On each of two fast shafts in a robot's wrist, this part keeps the inner rings of two ball bearings apart while an end screw clamps the stack with about 1 kN. The shaft is 8 mm, the inner rings are 10.5 mm across outside, and with the first ring's face as zero the second begins at 13 mm; a fixed housing web with a 13 mm bore surrounds the gap and also holds the outer rings 13 mm apart. It turns with the shaft at up to 3,800 rpm, in grease, and 600 are needed a year.

The length is what matters: it has to match the 13 mm web, or the clamp would load the bearings sideways or leave them loose. I drill and turn the ring from C45 steel and face it to length, with its ends square.

The outside is 10.4 mm. That stays on the inner rings, so it cannot rub a bearing's seal or outer ring, and it leaves 1.3 mm all round to the fixed web. The bore is 8.2 mm, which slides over the shaft without having to centre on it.

All edges are broken by 0.2 mm so that no burr holds the rings apart. The end face left is about 20 mm², so 1 kN presses on it with about 50 MPa, far below what the steel takes.

The part in build123d (millimetres):

```python
"""Bearing spacer."""

import math
from build123d import *

def broken(profile):
    """A profile of (radius, z) in which a third number breaks that corner with a chamfer."""
    out = []
    for before, corner, after in zip([profile[-1], *profile], profile, [*profile[1:], profile[0]]):
        if len(corner) == 2:
            out.append(corner)
            continue
        for other in (before, after):
            share = corner[2] / math.dist(corner[:2], other[:2])
            out.append(tuple(c + (o - c) * share for c, o in zip(corner[:2], other[:2])))
    return out


def turned(profile):
    with BuildPart() as part:
        with BuildSketch(Plane.XZ):
            Polygon(*broken(profile), align=None)
        revolve(axis=Axis.Z)
    return part.part


SHAFT_D = 8
SHAFT_BEARING = (8, 16, 5)
SHAFT_BEARINGS_AT = (26, 44)
COLLAR_D = 10.4
SPACER_FROM = SHAFT_BEARINGS_AT[0] + SHAFT_BEARING[2]
SPACER_L = SHAFT_BEARINGS_AT[1] - SPACER_FROM


def spacer_profile(length):
    return [(SHAFT_D / 2 + 0.1, 0, 0.2), (COLLAR_D / 2, 0, 0.2), (COLLAR_D / 2, length, 0.2), (SHAFT_D / 2 + 0.1, length, 0.2)]


with BuildPart() as spacer:
    add(turned(spacer_profile(SPACER_L)))

result = spacer.part
```
